Each of the two knuckles in a robot's hollow wrist holds a pair of bevel gears with crossing axes. Hoses run through both gears and round the corner, and need a duct that also keeps the gears' grease away from them.

- The way turns through 70° where the axes cross.
- Each gear has a 60 mm bore that begins 28 mm from the crossing. The duct may reach 40 mm from the crossing.
- Both gears turn round the duct, up to 165 rpm. They mesh one to one, so they run equally fast and in opposite senses. Nothing else holds it.
- Hoses need 53 mm free width. They twist and slide, and must meet no sharp edge.
- Grease outside, possible solvent inside.
- 800 a year for 400 robots.

A bent tube with a smooth curved bore is awkward to mould, because no straight core can be drawn out of it. At 800 a year I sinter it from PA12 powder, which needs no tool and stands grease. Tumbling smooths the wall for the hoses.

The bend has a 40 mm centre-line radius, so its curve ends just as the gear bores begin, 28 mm from the crossing. Two straight legs then run 12 mm into the gears. The bore is 53 mm and the outside 59.4 mm, which leaves 0.3 mm all round in the gears.

Each leg has a groove for an O-ring with a 2 mm cord. The gap under it is 1.7 mm, so the cord is squeezed by 15%. The rings keep the grease out and carry the duct, and both gears turn on them. The wall is 3.2 mm, and still 1.8 mm under the grooves. A 1.4 mm chamfer opens each mouth.

The part in CadQuery (millimetres):

```python
"""Bend liner. Keeps the hoses off the bevel gears, and the grease in. Its legs stand in two gears' bores, which turn on its O-rings."""

import math
import cadquery as cq

BEND = 70  # degrees through which the way turns

PASSAGE = 30  # radius of the gears' bores; the liner leaves 53 across
BEND_LINER, LINER_BEND_R, LINER_GROOVE, LINER_CORD = (26.5, 40), 40, (33.5, 36), 2  # its bore's radius, and where its legs end

(bore, end), r, floor = BEND_LINER, PASSAGE - 0.3, PASSAGE - 0.85 * LINER_CORD
lead = LINER_BEND_R * math.tan(math.radians(BEND / 2))

bend = (
    cq.Workplane("XY", origin=(0, 0, lead))
    .circle(r)
    .circle(bore)
    .revolve(BEND, (LINER_BEND_R, 0, 0), (LINER_BEND_R, -1, 0))
)
leg = (
    cq.Workplane("XZ")
    .polyline([
        (bore, lead),
        (r, lead),
        (r, LINER_GROOVE[0]),
        (floor, LINER_GROOVE[0]),
        (floor, LINER_GROOVE[1]),
        (r, LINER_GROOVE[1]),
        (r, end - 0.6),
        (r - 0.6, end),
        (bore + 1.4, end),
        (bore, end - 1.4),
    ])
    .close()
    .revolve(360, (0, 0), (0, 1))
)

result = bend.union(leg).union(leg.rotate((0, 0, 0), (0, 1, 0), 180 - BEND))
```
